In the middle of each rubber track of a slope mower, a wheel presses the belt to the ground. Its axle lies 59 mm above the belt's inner face. The belt has two rows of guide teeth, 28 mm apart at the foot and 22 mm high, and between them a row of sprocket pockets 15 mm wide. The wheel turns on two bearings of 20 × 47 × 14 mm, centred 12 mm inboard and 9 mm outboard of the belt's centre line, between frame legs 76 mm apart. Its top passes through a frame slot 30 mm wide. On a ridge across a 45° slope one wheel may take 890 N upwards and 890 N sideways at its rim, at up to 140 rpm, in mud and grit. The yearly need is 1,200.

With 1,200 a year and a shape of hub, web and rim, sand casting pays: turning from solid would cut most of the metal away. Ductile iron takes knocks from stones and wears well in grit.

The tread is 118 mm across and 26 mm wide. It clears the guide teeth by 1 mm on each side and runs on 5.5 mm of unbroken rubber beside each edge of the pockets. A 6 mm web with four ribs joins the rim to a hub 58 mm across and 50 mm long. The cast faces of the hub have 3.4° of draft, and those inside the rim 3.9°.

Side load sets the bearing force: 890 × (59 + 12)/21 = 3.0 kN, well within this bearing size. The seat is bored to 46.98 mm for a press fit. One bearing stops against a shoulder, and two circlip grooves hold the other. The chuck grips a turned spigot on the hub's inboard end, so that seat and tread are cut in one chucking and run true.

CAD program (CadQuery, mm):

```python
"""Track roller. The axle is z, which points outboard; z = 0 lies on the belt's centre line."""

import math
import cadquery as cq

ROLLER_R = 59
WHEEL_W = 26
HUB_D, HUB_L, SPIGOT_L, SPIGOT_STEP = 58, 50, 10, 1.5  # wheel hub, with the turned spigot by which it is held for boring
BEARING_SEAT = 46.98
BEARING_Z, SHOULDER_D = (-19, 2), 41
CIRCLIP_Z, CIRCLIP_GROOVE = (0.2, 16.1), (49.5, 1.85)  # DIN 472 47 x 1.75, one on each side of the outer bearing

DRAFT = math.tan(math.radians(3))
RIM_DEPTH, WEB, WHEEL_RIB = 7, 6, 8


def wheel_casting(radius):
    """A wheel before it is bored; it parts on z = 0."""
    hub, w, rim, end = HUB_D / 2, WHEEL_W / 2, radius - RIM_DEPTH, HUB_L / 2
    half = [(0, end), (hub, end), (hub + HUB_L / 2 * DRAFT, WEB / 2), (rim - w * DRAFT, WEB / 2), (rim, w), (radius, w)]
    profile = (
        cq.Sketch()
        .polygon([*half, *[(r, -z) for r, z in half[::-1]], half[0]])
        .vertices(cq.selectors.BoxSelector((hub, -WEB, -1), (rim, WEB, 1)))
        .fillet(3)
    )
    wheel = cq.Workplane("XZ").placeSketch(profile).revolve(360, (0, 0), (0, 1))

    flank = [(6, WEB / 2 - 0.5), (2.8, WEB / 2 + 0.1), (2.3, WHEEL_RIB)]
    face = [*flank, *[(-u, v) for u, v in flank[::-1]]]
    section = (
        cq.Sketch()
        .polygon([*face, *[(u, -v) for u, v in face[::-1]], face[0]])
        .vertices(cq.selectors.BoxSelector((-3, -4, -1), (3, 4, 1)))
        .fillet(2.5)
    )
    rib = cq.Workplane("YZ").workplane(offset=hub - 2).placeSketch(section).extrude(rim - hub + 4)
    for angle in range(45, 360, 90):
        wheel = wheel.union(rib.rotate((0, 0, 0), (0, 0, 1), angle))
    return wheel


radius = ROLLER_R

top = HUB_L / 2
r = HUB_D / 2 - SPIGOT_STEP
spigot_cutter = (
    cq.Workplane("XZ")
    .polyline([(r - 0.5, -top), (r + 5, -top), (r + 5, -top + SPIGOT_L), (r, -top + SPIGOT_L), (r, -top + 0.5)])
    .close()
    .revolve(360, (0, 0), (0, 1))
)

seat, groove, width = BEARING_SEAT / 2, CIRCLIP_GROOVE[0] / 2, CIRCLIP_GROOVE[1]
grooves = [corner for z in CIRCLIP_Z for corner in ((seat, z), (groove, z), (groove, z + width), (seat, z + width))]
bore = (
    cq.Workplane("XZ")
    .polyline([
        (0, -top), (SHOULDER_D / 2, -top), (SHOULDER_D / 2, BEARING_Z[0]), (seat, BEARING_Z[0]),
        *grooves,
        (seat, top - 1), (seat + 1, top), (0, top),
    ])
    .close()
    .revolve(360, (0, 0), (0, 1))
)

result = wheel_casting(radius).cut(spigot_cutter).cut(bore)
```
